- Holds two 1.5 mm laminate plates of a small quadcopter's wing 12 mm apart, face to face.
- An M2 x 6 screw comes through a 2.2 mm hole in each plate, one from above and one from below, on the same axis. That leaves 4.5 mm of screw at each end.
- At the motors the lower plate is a ring only 4.5 mm wide, and the spacer must stand wholly on it.
- Load: three of them pass half of a motor's 3.7 N thrust from plate to plate; crashes add side blows.
- The screws are undone at every wing repair.
- Twenty per craft, so each gram counts twenty times; 60,000 a year.

The thread must survive many repairs, which rules out plastic. Aluminium 6061-T6 holds an M2 thread well, and a post weighs π × (2² − 1²) × 12 × 0.0027 = 0.3 g. Twenty weigh 6 g; in steel they would weigh nearly 18 g.

It is turned from 4 mm bar, which suits 60,000 a year on a bar-fed lathe. The 4 mm diameter stands inside the 4.5 mm ring. The length of 12 mm sets the gap, so both ends are faced square.

One M2 thread runs right through, so either end can go up. The two screws take 4.5 mm each, more than twice their diameter, and leave 3 mm between their tips. Both ends have a 0.2 mm chamfer. Three grooves, 0.8 mm wide and 0.2 mm deep, run round the outside at 3, 6 and 9 mm.

The part in FreeCAD (millimetres):

```python
"""Wing post."""

import FreeCAD as App
import Part
from FreeCAD import Vector

SCREW_D = 2
WING_GAP = 12
POST_D = 4
POST_RING, POST_RINGS = (0.8, 0.2), (3, 6, 9)

post = Part.makeCylinder(POST_D / 2, WING_GAP)
post = post.makeChamfer(0.2, [e for e in post.Edges if isinstance(e.Curve, Part.Circle)])

for z in POST_RINGS:
    base = Vector(0, 0, z - POST_RING[0] / 2)
    ring = Part.makeCylinder(POST_D / 2 + POST_RING[1], POST_RING[0], base)
    core = Part.makeCylinder(POST_D / 2 - POST_RING[1], POST_RING[0], base)
    post = post.cut(ring.cut(core))

post = post.cut(Part.makeCylinder(SCREW_D / 2, WING_GAP + 2, Vector(0, 0, -1)))

result = post.removeSplitter()
Part.show(result)
```
